Design the finger grip for the sample changer of a laboratory spectrophotometer. Students pull it out 54 mm and push it back all day, sometimes with wet fingers.

It goes on the end of a 6 mm steel rod, which has a square shoulder and an M4 stud 7 mm long, the first 1.5 mm of it without thread. Take the shoulder as zero. With the rod home, the instrument's front face lies 1.8 mm in front of zero. Round the rod that face has a recess, 31 mm wide, with its floor 5.7 mm behind zero and its roof 11 mm above the rod's axis. The grip must clear the recess and still be easy to take hold of.

The rod needs up to 10 N either way, and a careless hand may push sideways with as much at the tip. Water and 70 % ethanol are used for wiping. Quantity: 3,000 a year.

Fingers need something to pull against, so the grip is thin at the back and thick at the front. A neck 7 mm across runs for the first 5 mm, then flares on a 35 mm radius to 14 mm across at 19 mm. Wet fingers that slide forward meet the wider end.

At 22 mm long it stands 20 mm out of the front face when the rod is home. Only the neck lies in the recess, with 7.5 mm free above it and 12 mm at each side.

I turn it from 6061 aluminium, which needs no mould at this quantity, and anodise it 10 µm thick against wear and wiping. The M4 thread is 9 mm deep for a 7 mm stud, so the neck seats on the rod's shoulder before the stud reaches the bottom. The hole is blind, and the front stays closed.

The neck keeps 1.5 mm of wall round the thread. Pushed sideways at the tip, it sees 10 x 22 = 220 N mm, or about 7 MPa.

The part in FreeCAD (millimetres):

```python
"""Rod knob."""

import math

import FreeCAD as App
import Part
from FreeCAD import Vector

CHAMFER = 0.5
ROD_KNOB_L = 22
ROD_KNOB_D = 14
ROD_NECK_D = 7
ROD_KNOB_TAP, FLARE, FLARE_R = 9, (5, 19), 35

r, neck = ROD_KNOB_D / 2, ROD_NECK_D / 2

outline = Part.makePolygon([Vector(x, 0, z) for x, z in [
    (r, FLARE[1]),
    (r, ROD_KNOB_L - CHAMFER),
    (r - CHAMFER, ROD_KNOB_L),
    (0, ROD_KNOB_L),
    (0, ROD_KNOB_TAP + 4),
    (1.65, ROD_KNOB_TAP + 3),
    (1.65, ROD_KNOB_TAP),
    (2, ROD_KNOB_TAP),
    (2, 0),
    (neck, 0),
    (neck, FLARE[0]),
]])

# The flare is hollow: its arc bows in towards the axis
start, end = Vector(neck, 0, FLARE[0]), Vector(r, 0, FLARE[1])
chord = end - start
sagitta = FLARE_R - math.sqrt(FLARE_R**2 - (chord.Length / 2) ** 2)
inward = Vector(-chord.z, 0, chord.x).normalize()
middle = (start + end) * 0.5 + inward * sagitta
flare = Part.Arc(start, middle, end).toShape()

profile = Part.Face(Part.Wire(outline.Edges + [flare]))
knob = profile.revolve(Vector(0, 0, 0), Vector(0, 0, 1), 360)

result = knob
Part.show(result)
```
